One side of a drone's camera pod turns on this axle, which also holds the shaft of the servo inside the pod against a fixed bracket, so that the pod turns itself. Measured outward from the pod's middle along the tilt axis, the servo's 15-tooth spline, 3.9 mm over the teeth, runs from 10.3 to 14 mm and has an M2 thread in its end; a plastic bush with a 7 mm bore lies at 16 to 20.85, and the bracket at 21 to 26.5, with a 7.4 mm hole, a recess 21.4 mm across and 2 deep in its outer face, and two M2 inserts on a 14 mm circle. It goes in from outside after the pod is in place and must end flush with the bracket; the servo stalls at 0.2 N m, a landing puts 50 N on the bush, and we build 10,000 a year.

Going in from outside means that every diameter has to shrink inward: flange, journal, then the spline socket in the inner end. That is a turned part, with the socket broached. 6061-T6 holds fine teeth and, once anodised, resists wear in the plastic bush.

The journal is 6.8 mm, which gives 0.2 mm of play in the bush and leaves about 1.4 mm of metal round the spline. Its end is chamfered to find the bush. The socket is 4 mm deep with 0.02 mm of play, a push fit that adds little slack to the cameras' aim, and a countersunk mouth guides the teeth in.

The flange is 21 mm across and 2 thick, so it fills the recess flush. Two countersunk M2 screws hold it and take the stall torque at 0.2 / 0.014 = 14 N each. A third M2 screw, sunk in a 4.5 mm bore from outside, draws the servo's shaft into the socket.

The part in FreeCAD (millimetres):

```python
"""Tilt hub. The pod's axle and the servo's horn: it goes through the bracket (the cheek) and the bush onto the spline, and carries the servo."""

import math
import FreeCAD as App
import Part
from FreeCAD import Vector

M2_CLEAR = 2.2
SPLINE_D, SPLINE_ROOT, SPLINE_TEETH, SPLINE_PLAY = 3.9, 3.3, 15, 0.02  # 15-tooth servo spline, a push fit
SPLINE_START = 10.3
SPLINE_MOUTH = 4.7
JOURNAL_D, JOURNAL_PLAY, JOURNAL_LEAD = 7, 0.2, 0.8
HUB_SOCKET, HUB_PILOT, HUB_SEAT, HUB_RECESS = 4, (3.3, 5.5), 21, 4.5
FLANGE_D, FLANGE_T, FLANGE_PCD, FLANGE_SINK = 21, 2, 14, 4.5  # flush in the cheek
CHEEK_X = 21
CHEEK_T = 5.5


def polar(r, angle):
    return r * math.cos(math.radians(angle)), r * math.sin(math.radians(angle))


def outline(points):
    """A face through corners."""
    return Part.Face(Part.makePolygon(points + points[:1]))


def lathe(points):
    """A half section (radius, height) revolved about Z."""
    return outline([Vector(r, 0, z) for r, z in points]).revolve(Vector(0, 0, 0), Z, 360)


def countersunk(r, sink, depth, start, direction):
    """A hole with a 90 degree countersink, to cut."""
    hole = Part.makeCylinder(r, depth, start, direction)
    return hole.fuse(Part.makeCone(sink, 0, sink, start, direction))


Z = Vector(0, 0, 1)
FLANGE_HOLES = [polar(FLANGE_PCD / 2, angle) for angle in (45, 225)]


def spline(play):
    return [polar(((SPLINE_ROOT if k % 2 else SPLINE_D) + play) / 2, 180 / SPLINE_TEETH * k) for k in range(2 * SPLINE_TEETH)]


HUB_END = CHEEK_X + CHEEK_T
FLANGE_START = HUB_END - FLANGE_T


def stub_axle(start):
    """A journal with a flange for two countersunk M2 screws."""
    r, flange = (JOURNAL_D - JOURNAL_PLAY) / 2, FLANGE_D / 2
    axle = lathe([(0, start), (r - JOURNAL_LEAD, start), (r, start + JOURNAL_LEAD), (r, FLANGE_START), (flange - 0.3, FLANGE_START), (flange, FLANGE_START + 0.3), (flange, HUB_END), (0, HUB_END)])
    for x, y in FLANGE_HOLES:
        axle = axle.cut(countersunk(M2_CLEAR / 2, FLANGE_SINK / 2, FLANGE_T + 1, Vector(x, y, HUB_END), Z * -1))
    return axle


hub = stub_axle(SPLINE_START)
hub = hub.cut(Part.makeCylinder(M2_CLEAR / 2, HUB_END - SPLINE_START + 2, Vector(0, 0, SPLINE_START - 1)))
hub = hub.cut(Part.makeCylinder(HUB_RECESS / 2, HUB_END - HUB_SEAT, Vector(0, 0, HUB_SEAT)))
hub = hub.cut(countersunk(HUB_PILOT[0] / 2, SPLINE_MOUTH / 2, HUB_PILOT[1], Vector(0, 0, SPLINE_START), Z))
hub = hub.cut(outline([Vector(x, y, SPLINE_START) for x, y in spline(SPLINE_PLAY)]).extrude(Z * HUB_SOCKET))

result = hub.removeSplitter()
Part.show(result)
```
